Between two four-jaw coupling hubs, 55 mm across, an elastic piece has to pass 18 N m both ways without backlash. The jaws are 15 mm long and start at 18.3 mm radius. Neighbouring jaws of the two hubs leave eight gaps with hollow flanks: 7.6 mm wide at 22.4 mm radius, closing along an arc to 6 mm at 16.3 and 28.5 mm. A 24 mm shaft stands 3 mm out of each hub's face, and each hub's jaws must stay at least 1 mm off the opposite face. The second hub is pushed on blind, in a machine hall at 10 to 40 °C, and the motor's flange warms the coupling. One goes with each of 12,000 motors a year.

Eight gaps need eight lobes on one core. I mould the piece in TPU of 98 Shore A, hard enough for a stiff drive and soft enough to press in.

In either direction four lobes work: 18 / 0.0224 / 4 = 200 N each, over about 9 x 9 mm, or 2.5 MPa.

The lobes are crowned to match the hollow flanks and stand 0.1 mm proud on each side at mid-thickness. That preload removes the backlash. Toward both faces they taper, which also frees them from a mould parted in the middle, and long end chamfers guide the second hub's jaws in.

The outside is 54 mm, inside the hubs' 55. The 27 mm bore clears the shaft ends, and a 2 mm web closes its middle.

The body is 14 mm thick. Nubs 1.4 mm high on alternate lobes of each face space the hubs 16.8 mm apart, so the 15 mm jaws keep 1.8 mm of clearance.

The part in build123d (millimetres):

```python
"""Spider. Drafted both ways from its middle; the lobes stand a little proud of the jaws' flanks, and so run without backlash."""

from math import hypot, radians, sin, tan
from build123d import *

CORE_DRAFT = 1.5
HUB_D = 55
JAWS = 4
SPIDER_D, SPIDER_T, SPIDER_CORE_D, SPIDER_BORE, SPIDER_WEB = 54, 14, 35.6, 27, 2
LOBE_W, LOBE_CROWN, NUB_D, NUB_H, NUB_R = 6.4, 0.6, 3.6, 1.4, 21.5
LOBE_CHAMFER = (1.5, 2.5)  # across and along: it leads the other hub's jaws in


def rounded(corners, plane=Plane.XY):
    """A face through corners (x, y) or (x, y, radius)."""
    points, ends = [Vector(c[0], c[1]) for c in corners], []
    for k, (corner, here) in enumerate(zip(corners, points)):
        back, on = (points[k - 1] - here).normalized(), (points[(k + 1) % len(points)] - here).normalized()
        r = corner[2] if len(corner) > 2 else 0
        half = radians(back.get_angle(on) / 2)
        ends.append((here + back * (r / tan(half)), here + (back + on).normalized() * (r / sin(half) - r), here + on * (r / tan(half))) if r else (here,))
    with BuildSketch(plane) as face:
        with BuildLine():
            for this, following in zip(ends, ends[1:] + ends[:1]):
                if len(this) == 3:
                    ThreePointArc(*this)
                Line(this[-1], following[0])
        make_face()
    face = face.sketch.face()
    return face if face.normal_at().dot(plane.z_dir) > 0 else -face


def section(profile):
    """Half of a round piece's section, through corners (r, z), to revolve about z."""
    return rounded(profile, Plane.XZ)


def cone(d, start, end, draft=CORE_DRAFT, tip_r=0):
    """A boss or core pin that is d across at z = start and narrows toward z = end."""
    with BuildPart() as pin:
        revolve(section([(0, start), (d / 2, start), (d / 2 - abs(end - start) * tan(radians(draft)), end, tip_r), (0, end)]), Axis.Z)
    return pin.part


LOBE_ANGLE = 180 / JAWS / 2


def lobe_flank(side, play=0.0):
    """Three points of a lobe's crowned flank, from the core outward, for a lobe along x."""
    inner, outer = SPIDER_CORE_D / 2 - 1.5, HUB_D / 2 + 1
    w = LOBE_W / 2 + play
    return [(inner, side * (w - 0.2)), ((inner + outer) / 2, side * (w + LOBE_CROWN)), (outer, side * (w - 0.2))]


def spider_star(play, z):
    """The spider's section at z, where its lobes stand proud of the jaws' flanks by play."""
    core, low, high = SPIDER_CORE_D / 2 - z * tan(radians(1)), lobe_flank(-1, play), lobe_flank(1, play)
    with BuildSketch() as lobe:
        with BuildLine():
            ThreePointArc(*low)
            Line(low[-1], high[-1])
            ThreePointArc(*high)
            Line(high[0], low[0])
        make_face()
    with BuildSketch(Plane.XY.offset(z)) as star:
        with PolarLocations(0, 2 * JAWS):
            add(lobe.sketch)
        Circle(core)
        fillet([v for v in star.vertices() if hypot(v.X, v.Y) < core + 0.1], 0.5)
    return star.sketch


half, (across, along) = SPIDER_T / 2, LOBE_CHAMFER
with BuildPart() as spider:
    loft([spider_star(0.1, 0), spider_star(0.02, half - along), spider_star(0.02 - across, half)], ruled=True)
    mirror(about=Plane.XY)
    tip, bore = SPIDER_D / 2, SPIDER_BORE / 2
    side = [(tip - 0.15, half - 1.6), (tip - 1.8, half), (bore + 0.5, half), (bore, half - 0.5), (bore - 0.2, SPIDER_WEB / 2), (0, SPIDER_WEB / 2)]
    revolve(section([(tip, 0), *side, *[(r, -z) for r, z in side[::-1]]]), Axis.Z, mode=Mode.INTERSECT)
    for way in (1, -1):  # spacers, on every other lobe
        with PolarLocations(NUB_R, JAWS, (way - 1) * LOBE_ANGLE):
            add(cone(NUB_D, way * half, way * (half + NUB_H), 15))

result = spider.part
```
